A housing hangs on the side of a bagging machine's body. Inside it, a shaft with long arms swings empty bags upright. Two cheeks carry both the housing and that shaft; 24 are needed a year.

Datum: the shaft's axis.
- The body's top beam has its face 120 mm toward the body, from 652 to 802 mm above the axis.
- The housing's corner post has its face 276 mm the other way, from 648 mm below to 802 mm above. The roof sheet lies at 802 mm.
- The shaft, arms already welded on, comes in from the body's side. It has 29.8 mm shoulders and 25 mm journals, and runs in a two-bolt flange bearing: M10 holes 99 mm apart, one above the other; flange 130 mm long.

Each cheek carries 1.2 kN, centred 350 mm out from the beam's face. Both neighbours are mild steel, to be welded.

The cheek is a bracket hung on a short weld at the top beam, so that edge is checked first. It is 142 mm high and 8 mm thick: 1,200 N × 350 mm / (8 × 142² / 6) = 16 N/mm². S235 plate, laser-cut, is ample and welds to both neighbours.

The other edge runs 994 mm along the corner post, which holds the post straight.

The shaft cannot pass through a closed hole with its arms on, so a 33 mm slot opens toward the body. Below the beam, the plate's edge steps back to 60 mm from the axis, which halves the slot's length. The bearing's two M10 threads are tapped in the 8 mm plate, 0.8 of a diameter deep, one above and one below the slot.

A window of 160 by 460 mm with 40 mm corners takes out 4.5 kg where little load passes.

CAD program (CadQuery, mm):

```python
"""Annex cheek."""

import cadquery as cq

SIDE_T = 8  # the cheek's thickness
SHAFT_SLOT = 33
BEARING_BOLT_D = 10
BEARING_BOLT_Z = 49.5
BODY_X = 580
BODY_H = 2300
LINTEL_Z = 2150
ANNEX_X = 1076
ANNEX_POST = (100, 60)
PLACER_X = 700
PLACER_Z = 1498

x0, x1, top = BODY_X - PLACER_X, ANNEX_X - ANNEX_POST[0] - PLACER_X, BODY_H - 8 - PLACER_Z

cheek = (
    cq.Workplane("XZ")
    .polyline([(x0, top), (x0, LINTEL_Z - PLACER_Z), (-60, 400), (-60, -90), (x1, -200), (x1, top)])
    .close()
    .extrude(-SIDE_T)
)
cheek = cheek.edges(cq.selectors.NearestToPointSelector((-60, SIDE_T / 2, 400))).fillet(60)
cheek = cheek.edges(cq.selectors.NearestToPointSelector((-60, SIDE_T / 2, -90))).fillet(20)

window = (
    cq.Workplane("XZ", origin=(120, 0, 390))
    .rect(160, 460)
    .extrude(-SIDE_T)
    .edges("|Y")
    .fillet(40)
)
shaft_slot = (
    cq.Workplane("XZ", origin=(-60, 0, 0))
    .slot2D(120 + SHAFT_SLOT, SHAFT_SLOT)
    .extrude(-SIDE_T)
)
bearing_holes = (
    cq.Workplane("XZ")
    .pushPoints([(0, -BEARING_BOLT_Z), (0, BEARING_BOLT_Z)])
    .circle(BEARING_BOLT_D / 2)
    .extrude(-SIDE_T)
)

result = cheek.cut(window).cut(shaft_slot).cut(bearing_holes)
```
